The tool hose of a large robot is held well out from the tool flange, so that it clears the tool. This part bridges the distance. It stands on the edge of a clamping collar, 20 mm thick, with an M12 thread in it. At its other end, 158 mm further out, sits a small block with a 13.5 mm hole on the same line; the block carries the hose. The hose pulls with up to 240 N across the post, 18 mm beyond its outer end and 70 mm to one side, which also twists the joint by 17 N m. It rides on the last axis, so it should be light. Expect oil mist and weld spatter. We'll need 1,500 a year.

The M12 thread and the block's hole lie on one line, so a single long screw can clamp everything, and this part becomes a plain tube in compression. It needs no thread or weld of its own.

I take drawn 6061-T6 tube, 25 mm outside and 13 inside, faced to 158 mm. The screw passes with 1 mm of play. At about 40 kN of screw force the tube sees 112 MPa, and roughly 150 where it stands on the collar's 20 mm edge, still well within the alloy.

The hose's pull bends the foot by 240 × 0.176 = 42 N m, which adds about 30 MPa. The twist is held by friction at the ends: some 56 N m against the 17 needed. Steel tube would weigh nearly three times as much. The outer edges have a 0.5 mm chamfer.

CAD program (FreeCAD, mm):

```python
"""Holder post."""

import FreeCAD as App
import Part
from FreeCAD import Vector

COLLAR_TOP = 160
POST_D = 25
POST_BORE = 13
POST_TOP = 318

height = POST_TOP - COLLAR_TOP

# one long screw clamps block and post to the collar: 56 N m of grip against the hose's 17
post = Part.makeCylinder(POST_D / 2, height)
rims = [e for e in post.Edges if isinstance(e.Curve, Part.Circle)]
post = post.makeChamfer(0.5, rims)
bore = Part.makeCylinder(POST_BORE / 2, height + 2, Vector(0, 0, -1))

result = post.cut(bore)
Part.show(result)
```
